Four of these hang a small spinning-disc sprayer under a drone's arm.
- Upper end: butts against a flat clamp face. An M3 bolt comes down through the clamp and stands 4.6 mm out of it.
- Lower end: carries a flat plate, 65 mm below the clamp face. An M3 screw stands 5.2 mm up out of the plate.
- The posts stand on a 44 × 29 mm rectangle around a motor 28 mm across.
- The sprayer weighs about 0.2 kg and may be knocked sideways with 20 N at the plate.
- All four must be the same length, or the disc hangs askew.
- Spray mist and rinsing. 800 a year.

Each post is a spacer with a thread in both ends, turned from 5.5 mm bright 6061 rod. The rod's own surface stays as it is; only the ends are faced, drilled and tapped. Facing sets the 65 mm length, and so how squarely the disc hangs.

The threads are 8 mm deep in 10 mm holes, so neither the 4.6 mm nor the 5.2 mm screw end can bottom before it clamps.

A 5.5 mm rod leaves 1.25 mm of wall round the M3 thread. A 20 N knock, shared by four posts held at both ends, bends each with 20 × 65 / 8 = 163 N·mm. At the tapped end, with 15 mm³ of section modulus, that is 11 MPa.

Clear anodising protects the posts from the spray.

The model, in CadQuery:

```python
"""Cage post."""

import cadquery as cq

M3 = 3
POST_D, POST_LENGTH, POST_THREAD, POST_DRILL = 5.5, 65, 8, 10

post = (
    cq.Workplane("XY")
    .circle(POST_D / 2)
    .extrude(POST_LENGTH)
    .edges("%CIRCLE")
    .chamfer(0.3)
)
for end in ("<Z", ">Z"):
    post = (
        post.faces(end)
        .workplane(origin=(0, 0, 0))
        .cboreHole(M3 - 0.5, M3, POST_THREAD, POST_DRILL)
    )

result = post
```
